A small satellite antenna at a robot's front corner needs a short mast. Heights are from the shoulder of the foot on which the mast stands.

- Foot: a spigot 23.7 mm across and 45 mm high, tapped M4 from the side at 35 mm.
- Top: a threaded stud is bonded in by a plug 23.9 mm across and 25 mm long; its collar adds 5 mm.
- The antenna, 62 mm tall and 60 g, must reach at least 30 mm above the roof, which is at 149 mm.
- Its 2.8 mm cable runs down inside.
- Someone may grab it: 200 N at the antenna's seat.
- Outside diameter up to 45 mm. Rain and road salt.
- 20 a year.

The spigot and the plug both ask for a bore of 24 mm, and the cable needs a clear way between them. Drawn stock tube of 28 x 2 mm has that bore by name, but it can come a tenth or two tight. The spigot has 0.3 mm to spare and still goes in; the plug has only 0.1 mm, so the top end is reamed to 24 mm, 26 mm deep.

A length of 120 mm puts the antenna's seat at 125 mm and its top at 187 mm, 38 mm above the roof. Spigot and plug together take 70 mm of the inside and leave 50 mm between them.

Grabbed with 200 N, the tube bends most just above the spigot: 200 x 80 mm over 992 mm³ is 16 MPa. 6061 bears many times that and, once anodised, stands up to salt.

The tube is sawn to length, reamed at its top and drilled once, 4.5 mm through one wall at 35 mm, for the screw that keeps it from turning or lifting off. That hole lies where the spigot backs the wall.

The model, in CadQuery:

```python
"""Front post. The short mast of the second satellite antenna, whose cable runs down inside it."""

import cadquery as cq

TUBE_WALL = 2
MAST_D = 28
POST_L = 120
CLEAR = {2.5: 2.9, 3: 3.4, 4: 4.5, 5: 5.5, 6: 6.6, 8: 9}

post_screw = (
    cq.Workplane("YZ", origin=(MAST_D / 2, 0, 35))
    .circle(CLEAR[4] / 2)
    .extrude(-4)
    .rotate((0, 0, 0), (0, 0, 1), -115)
)

post = (
    cq.Workplane("XY")
    .circle(MAST_D / 2)
    .circle(MAST_D / 2 - TUBE_WALL)
    .extrude(POST_L)
    .cut(post_screw)
)

result = post
```
